Left upright of a narrow glazed door, 1,010 mm tall and 150 wide, on a wall case. Datum: the upright's outer face, the door's rear face, and mid-height.

- Joins two rails, 20 wide and 12 thick. Their ends are mitred at 45° in the front 6 mm and cut away for 20 mm in the rear 6.
- Pane: 980 × 120 × 2, corners R3, centred in the door, with 1 mm of room all round. It lies against a lip at the front.
- Behind the pane goes a 6 × 6 bead, flush with the door's rear and inner edge. Its 1 × 15 pins enter 3 mm from the rear, at ±90, ±270 and ±450.
- Three butt hinges at 0 and ±380: 50 × 18 open, corners R2, leaf 1.2, knuckle 3, with the pin on the outer face at the rear edge. Screws 2 × 8 sit 6 mm from the pin, at 0 and ±18 along.
- Carries the door's 0.9 kg.
- 300 a year, for heated rooms.

The rails settle the corner: a mitre in front, and a full square tongue behind that fills their cut-away ends. So the upright's front 6 mm is mitred and its rear 6 mm runs the full 1,010. The lap adds a glue face of about 180 mm² to each corner, where a bare mitre would have only end grain.

It is mahogany, 20 × 12 mm, sawn, routed, drilled in a jig and varnished.

The glazing rebate is 6 wide and 8 deep, for bead and pane together, and leaves a 4 mm lip. It stops 14 mm from each end, so it does not show at the door's edge. Its corners keep the cutter's 3 mm radius, which the pane's corners match.

Hinge recesses are 1.5 mm deep, half the knuckle, which puts the pin on the outer face. Hinge screws get 1.4 mm pilots and bead pins 0.8, all 9 deep. The two kinds never meet, since they sit at different heights.

The part in FreeCAD (millimetres):

```python
"""Hinge stile."""

import FreeCAD as App
import Part
from FreeCAD import Vector

HEIGHT = 1010
DEPTH = 40
CASE_DEPTH = 28
SIDE_PINS = range(-450, 451, 180)
PIN_PILOT = 0.8
PIN_DEPTH = 9
PILOT = 1.4
PILOT_DEPTH = 9
FRAME, DOOR_T = 20, DEPTH - CASE_DEPTH
LAP = DOOR_T / 2  # half lap behind each mitre
BEAD, GLAZING_R = 6, 3  # glazing beads and the rebate's corners
PANE_T = 2
GLAZING_DEPTH = BEAD + PANE_T
HOOKS = (-380, 380)  # from half height
HINGES = (HOOKS[0], 0, HOOKS[1])
LEAF_LENGTH = 50
LEAF_W = 9
LEAF_R = 2
KNUCKLE = 3
LEAF_HOLES = [(6, along) for along in (-18, 0, 18)]

X, Z = Vector(1, 0, 0), Vector(0, 0, 1)


def round_edges(box, direction, radius):
    edges = [e for e in box.Edges if abs(e.tangentAt(e.FirstParameter).dot(direction)) > 0.9]
    return box.makeFillet(radius, edges)


def hinge_recesses(joint):
    """Recesses and pilot holes for the hinges in an outer edge, on both sides of the door's joint."""
    leaves = [
        round_edges(
            Part.makeBox(KNUCKLE / 2, LEAF_LENGTH, 2 * LEAF_W, Vector(0, y - LEAF_LENGTH / 2, joint - LEAF_W)),
            X,
            LEAF_R,
        )
        for y in HINGES
    ]
    pilots = [
        Part.makeCylinder(PILOT / 2, PILOT_DEPTH, Vector(0, y + along, joint + side * across), X)
        for y in HINGES
        for across, along in LEAF_HOLES
        for side in (-1, 1)
    ]
    return leaves[0].multiFuse(leaves[1:] + pilots)


def glazing_rebate(length, pins):
    width = length - 2 * (FRAME - BEAD)
    rebate = Part.makeBox(2 * FRAME, width, GLAZING_DEPTH, Vector(FRAME - BEAD, -width / 2, 0))
    rebate = round_edges(rebate, Z, GLAZING_R)
    pilots = [
        Part.makeCylinder(PIN_PILOT / 2, PIN_DEPTH, Vector(FRAME - BEAD - PIN_DEPTH, y, BEAD / 2), X)
        for y in pins
    ]
    return rebate.multiFuse(pilots)


def mitred(length):
    return [(0, -length / 2), (FRAME, FRAME - length / 2), (FRAME, length / 2 - FRAME), (0, length / 2)]


def stile():
    points = [Vector(x, y, 0) for x, y in mitred(HEIGHT)]
    face = Part.Face(Part.makePolygon(points + points[:1])).extrude(Vector(0, 0, DOOR_T))
    lap = Part.makeBox(FRAME, HEIGHT, LAP, Vector(0, -HEIGHT / 2, 0))
    return lap.fuse(face).removeSplitter().cut(glazing_rebate(HEIGHT, SIDE_PINS))


result = stile().cut(hinge_recesses(0)).removeSplitter()
Part.show(result)
```
